Four thin silicone-insulated wires, together 2.8 mm thick, run from a heated lid down into the case of a laboratory instrument, and the opening around them must keep out spilled water and 70% ethanol. The opening is 32 x 10 mm with 4 mm corner radii, 6.5 mm deep and narrowing by 1 degree a side, and it ends in a raised collar whose flat top measures about 35.4 x 13.4 mm. The wires get their connector after they have been passed through; the seal is pushed in by hand from above, can be pulled out for repair, sits close to parts at 105 °C, and is needed 2,400 times a year.

Heat nearby and a hand-pushed fit both point to silicone, compression-moulded.

The plug is 32.5 x 10.5 mm, so it is squeezed by 0.25 mm on every side, and it narrows by the same 1 degree as the opening, which keeps that squeeze even down its 5 mm depth. A solid plug of this size would be stiff to push in, so it is hollowed from below to a skirt about 2.2 mm thick that can give inward.

A 2 mm head of 35 x 13 mm covers the joint, rests on the collar and gives fingers an edge to pull.

The wires pass through four holes of 0.9 mm, in a row 3 mm apart along the plug. The material there is 3 mm thick. There is no slit to leak, because the wires are threaded before their connector goes on, each pulled through by its stripped end. One 2.8 mm hole, the size of the bundle, would leak: four round wires that make a 2.8 mm bundle are about 1.16 mm thick each, and would leave about 1.9 mm² of its 6.2 mm² open between and around them. In holes of their own, the silicone grips each wire by 0.13 mm all round.

The part in CadQuery (millimetres):

```python
"""Wire bung."""

import cadquery as cq

DRAFT = 1
LID_PORT = (32, 10)
WIRE_HOLE_D = 0.9  # grips a wire of 1.16
WIRE_PITCH = 3


def pad(z, size, depth, r, taper):
    """Sketches a rectangle with corners of radius r, and extrudes it."""
    sketch = cq.Sketch().rect(*size).vertices().fillet(r)
    return (
        cq.Workplane("XY", origin=(0, 0, z))
        .placeSketch(sketch)
        .extrude(depth, taper=taper)
    )


flange = pad(0, (LID_PORT[0] + 3, LID_PORT[1] + 3), 2, r=5.5, taper=10)
plug = pad(0, (LID_PORT[0] + 0.5, LID_PORT[1] + 0.5), -5, r=4.25, taper=DRAFT)
pocket = pad(-5, (LID_PORT[0] - 4, LID_PORT[1] - 4), 4, r=2, taper=DRAFT)

result = (
    flange.union(plug)
    .cut(pocket)
    .faces(">Z")
    .workplane(origin=(0, 0, 2))
    .rarray(WIRE_PITCH, 1, 4, 1)
    .hole(WIRE_HOLE_D, 3)
)
```
